Please design one motor pinion that serves two gearboxes of a household robot.

The motors have a 2 mm shaft with a flat that leaves 1.5 mm. In the first gearbox the pinion drives a plastic gear of 46 teeth at a centre distance of 14.0 mm, over a face of 3.8 mm. In the second it drives one of 60 teeth at 17.5 mm, over 3.0 mm. Both gears have module 0.5, a 20 degree pressure angle and a profile shift of −0.4. The flat takes up the last 4 mm of the shaft. Retaining compound will fix the pinion there.

It turns at up to 5,000 rpm. The stronger motor stalls at 0.016 N m, and the robot stalls often, on sills and cables. Fine dust gets everywhere. Two of each gearbox per robot and 100,000 robots a year make 400,000 pinions.

The centre distances fix the count: 2 x 14 / 0.5 − 46 = 10 teeth, and 2 x 17.5 / 0.5 − 60 gives 10 again, so one pinion does fit both. Ten teeth would be undercut; a profile shift of +0.4 nearly cures that and matches the −0.4 of the gears.

The teeth see just 0.016 / 0.0025 = 6.4 N. The bore is the hard spot. The flat works on a lever of about 0.6 mm, so a stall presses on it with some 27 N, and in plastic it would soon work loose. The wall between bore and tooth root is about 1 mm. That calls for metal, and stainless 420 also resists wear and damp.

At 400,000 a year metal injection moulding gives teeth and D-shaped bore in one go, where cut pinions would need the bore shaped separately. The bore has 0.05 mm of play on the shaft, which the retaining compound fills; without it the pinion could slide off. The length of 4 mm covers both gear faces. The ends are flat, so it can stand on one while it's sintered.

CAD program (build123d, mm):

```python
"""Pinion."""

import math
from build123d import *

ADD, CUT, KEEP = Mode.ADD, Mode.SUBTRACT, Mode.INTERSECT
SIDES = (1, -1)  # left, right
STAGES = [(0.5, 10, 46, 0.4), (0.6, 13, 49, 0.3), (0.8, 12, 44, 0.3)]  # module, pinion, wheel, profile shift
BACKLASH = 0.08
PINION_L = 4
SHAFT_D, SHAFT_FLAT = 2, 1.5  # a can motor's D-cut shaft


def polar(r, angle):
    return r * math.cos(math.radians(angle)), r * math.sin(math.radians(angle))


def outline(points, r=0):
    """A polygon with corners of radius r; a third number gives a corner its own radius."""
    corners = [p[:2] for p in points]
    area = sum(a[0] * b[1] - b[0] * a[1] for a, b in zip(corners, corners[1:] + corners[:1]))
    with BuildSketch() as sketch:
        Polygon(*(corners if area > 0 else corners[::-1]), align=None)
        for point in points:
            if radius := point[2] if len(point) > 2 else r:
                fillet(sketch.vertices().sort_by_distance((*point[:2], 0))[0], radius)
    return sketch.sketch


def box(x0, x1, y0, y1, r=0):
    return outline([(x0, y0), (x1, y0), (x1, y1), (x0, y1)], r)


def discs(points, d):
    with BuildSketch() as sketch:
        with Locations(*points):
            Circle(d / 2)
    return sketch.sketch


def disc(d, at=(0, 0)):
    return discs([at], d)


def merged(*shapes, less=(), within=None, r=0):
    """Sketches joined, cut and clipped; r rounds every corner that is left."""
    with BuildSketch() as sketch:
        for shape in shapes:
            add(shape)
        for shape in less:
            add(shape, mode=CUT)
        if within:
            add(within, mode=KEEP)
        if r:
            fillet(corners_of(sketch), r)
    return sketch.sketch


def corners_of(shape):
    """The vertices at which an outline has a kink."""
    def ways(vertex):
        at = Vector(vertex)
        return [e % end for e in shape.edges() for end in (0, 1) if (e @ end - at).length < 1e-5]
    return [v for v in shape.vertices() if len(w := ways(v)) == 2 and abs(w[0].dot(w[1])) < 0.9995]


def drawn(shape, z0, z1, draft=0, on=Plane.XY):
    """The solid that a sketch sweeps from z0 to z1, narrowing by the draft on its way."""
    with BuildPart() as tool:
        extrude([f if f.normal_at().Z > 0 else -f for f in shape.faces()], abs(z1 - z0), taper=draft)
    return on.location * Pos(0, 0, z0) * (tool.part if z1 > z0 else tool.part.mirror(Plane.XY))


def prism(shape, z0, z1, draft=0, mode=ADD, on=Plane.XY):
    add(drawn(shape, z0, z1, draft, on), mode=mode)


def tip_r(module, count, shift):
    return module * (count / 2 + 1 + shift)


def teeth(module, count, shift, phase=0, backlash=BACKLASH):
    """An involute gear of 20 degrees with a tooth at the phase angle."""
    pressure = math.radians(20)
    involute = lambda a: math.tan(a) - a
    base, tip, root = module * count / 2 * math.cos(pressure), tip_r(module, count, shift), module * (count / 2 - 1.25 + shift)
    half = lambda r: math.degrees((math.pi / 2 + 2 * shift * math.tan(pressure) - backlash) / count + involute(pressure) - involute(math.acos(min(base / r, 1))))
    foot = base if base > root + 0.05 else root
    radii, pitch = (foot, foot + 0.45 * (tip - foot), tip), 360 / count
    edges = []
    for k in range(count):
        a = phase + k * pitch
        edges += [Edge.make_three_point_arc(*(polar(r, a + way * half(r)) for r in radii)) for way in SIDES]
        edges += [Edge.make_line(polar(root, a + way * half(foot)), polar(foot, a + way * half(foot))) for way in SIDES if foot > root]
        edges.append(Edge.make_three_point_arc(polar(tip, a - half(tip)), polar(tip, a), polar(tip, a + half(tip))))
        edges.append(Edge.make_three_point_arc(polar(root, a + half(foot)), polar(root, a + pitch / 2), polar(root, a + pitch - half(foot))))
    return Face(Wire(edges))


def pinion_of(stage, toward=180, backlash=BACKLASH):
    module, count, _, shift = stage
    return teeth(module, count, shift, toward, backlash)


def shaft_plan(play=0):
    return merged(disc(SHAFT_D + play), less=[box(SHAFT_FLAT - SHAFT_D / 2 + play / 2, SHAFT_D, -SHAFT_D, SHAFT_D)])


with BuildPart() as pinion:
    prism(pinion_of(STAGES[0], 0), 0, PINION_L)
    prism(shaft_plan(0.05), 0, PINION_L, mode=CUT)

result = pinion.part
```
